- Seals the twist-on cover of an outdoor cord connector to IP67. It meets water, oil and food fats.
- Datum: the cover's axis and the flat seat inside it. A ring 43 mm outside stands on the seat. With the gasket on, the rim is swaged out to 45.6 mm, 2.5 to 3.8 mm off the seat.
- It enters past two lugs 62 mm apart. Above each, a window 12 mm wide opens the seat beyond radius 30.6 mm.
- Locked, the housing's rounded lip, 1 mm wide, stands 3 mm from the seat. Its inner edge runs at radius 25.8 mm; round a keyway, clear of the windows, the lip reaches 31.3 mm.
- Between the lugs the cover bends, to an estimated 3.5 mm gap, 3.8 mm once it creeps.
- Closing turns it 120° on the lip, with silicone grease. Closing force: 120 N at most.
- 25,000 a year.

The gasket has to seal on a narrow lip that it also slides along, with little force. At 4 mm thick, it lets the lip sink in 1 mm at the lugs, 0.5 mm where the cover bends and 0.2 mm once it creeps; IP67 there is to be tested. Nitrile resists oil and fat and does not swell in silicone grease. At 40 Shore A I estimate 100 to 120 N.

The sealing face runs from 46 to 65 mm across. It covers the lip all the way round, with 1.2 mm to spare outside the keyway. Its edge overhangs the windows, but there the lip runs nearer the axis. The soft ring folds past the lugs.

The bore is 42 mm, so it grips the 43 mm ring. A step, 46 mm across and 1.5 mm deep, takes the swaged rim, which then holds 2.5 mm of rubber against the seat. It is compression moulded and parted at the step, clear of both sealing faces.

The part in OpenSCAD (millimetres):

```openscad
// Cover gasket. z = 0 is the face that meets the lip, with the step in it; the back, at z = 4, lies on the cover's seat.

$fn = 96;

PLAY = 0.2;
GASKET_D = 65;
GASKET_BORE = 43;
GASKET_T = 4;
STRETCH = 1;
RIM_OUT = 1.3;
GASKET_STEP = 1.5;
eps = 0.01;

module ring(outside, bore, height) {
    difference() {
        cylinder(d = outside, h = height);
        translate([0, 0, -eps])
            cylinder(d = bore, h = height + 2 * eps);
    }
}

module gasket() {
    difference() {
        ring(GASKET_D, GASKET_BORE - STRETCH, GASKET_T);
        translate([0, 0, -eps])
            cylinder(r = GASKET_BORE / 2 + RIM_OUT + PLAY, h = GASKET_STEP + eps);
    }
}

gasket();
```
